While a switchgear panel's cable is earthed, its breaker truck must be barred. The earthing drive's shaft therefore lifts a bolt through the shelf behind the truck. This part joins shaft and bolt. Datum: shaft axis, seen from the front.
- Shaft: 20 mm, turns 90° clockwise, and up to 7.4° further for a moment as the switch snaps home; it may be cross drilled.
- Bolt: hangs directly in front of this part on an 8 mm pin and slides through a slot 91 mm left, 70 mm up.
- Pin: starts 34 mm left and 94 below, ends 94 left and 34 above.
- If the truck has left its test position, it stands 2 mm over the bolt's tip. The drive must then stop within 4°.
- Someone may force the drive with 60 N m.
- A wall stands 27 mm to the right; a plate lies 59 mm up.
- 1,500 a year, with condensation.

The pin's two positions lie on a circle of 100 mm radius, so the part is a plain lever of that length. At the start it lifts the bolt by 1.1 mm a degree: 1.75 mm along the arc, of which 0.63 points along the bolt. The 2 mm under a displaced truck are used up after about 2°.

It is cut by laser from 10 mm mild steel. A 6 mm pin crosses hub and shaft. The 10 mm thickness leaves 2 mm of steel on either side of that pin's hole. Forced with 60 N m, the pin is sheared at two places 20 mm apart: 60,000 / 20 / 28 mm² = 107 MPa.

The hub is 36 mm across, which puts 8 mm round the shaft and keeps 9 mm from the wall. The far end, 20 mm wide, has an 8.2 mm hole in which the bolt's pin turns freely, with 5.9 mm of steel round it. Raised, it comes to rest 15 mm below the plate, and the overshoot of the switch's snap, 7.4°, lifts it by another 12 mm, which keeps 3 mm free. An end 26 mm wide would have no clearance left there, and could strike the plate. The lever is zinc plated, with the fits masked.

The model, in build123d:

```python
"""Truck flag. Its origin is on the shaft's axis, midway through the plate, and z points to the front.
The arm is drawn along +x; seen from the front, it starts 250 degrees anticlockwise from there."""

from math import sqrt
from build123d import *

def both(half, middle=0):
    return middle - half, middle + half


X, Y, Z = Vector(1, 0, 0), Vector(0, 1, 0), Vector(0, 0, 1)
LEFT, RIGHT = SIDES = (-1, 1)
CUT = Mode.SUBTRACT
PIN_HOLE = 8.2
DRIVE_D = 20
CRANK_HUB = 36
FLAG_T = 10
DOOR_FLAG = 66
TRUCK_FLAG = 100
FLAG_DOWEL = 6


def across(axis, level=0):
    return Plane.YZ.offset(level) if axis == X else Plane.XZ.offset(-level) if axis == Y else Plane.XY.offset(level)


def rod(axis, span, d, centres=((0, 0),), mode=Mode.ADD):
    with BuildSketch(across(axis, span[0])) as section:
        with Locations(*centres):
            Circle(d / 2)
    extrude(section.sketch, span[1] - span[0], dir=axis, mode=mode)


def lever(axis, span, *eyes):
    """A plate that runs on tangents from each round end (u, v, diameter) to the next."""
    with BuildSketch(across(axis, span[0])) as section:
        for u, v, d in eyes:
            with Locations((u, v)):
                Circle(d / 2)
        for first, second in zip(eyes, eyes[1:]):
            a, b = Vector(first[:2]), Vector(second[:2])
            along, taper = (b - a).normalized(), (first[2] - second[2]) / 2 / (b - a).length
            right, left = (along * taper + Z.cross(along) * side * sqrt(1 - taper**2) for side in SIDES)
            Polygon(a + right * first[2] / 2, b + right * second[2] / 2, b + left * second[2] / 2, a + left * first[2] / 2, align=None)
    extrude(section.sketch, span[1] - span[0], dir=axis)


def flag_bore():
    Hole(DRIVE_D / 2)
    rod(Y, both(DOOR_FLAG), FLAG_DOWEL, mode=CUT)


with BuildPart() as flag:
    lever(Z, both(FLAG_T / 2), (0, 0, CRANK_HUB), (TRUCK_FLAG, 0, 20))  # its far end stays 3 below the plate as the switch overshoots
    rod(Z, both(FLAG_T / 2), PIN_HOLE, [(TRUCK_FLAG, 0)], CUT)
    flag_bore()

result = flag.part
```
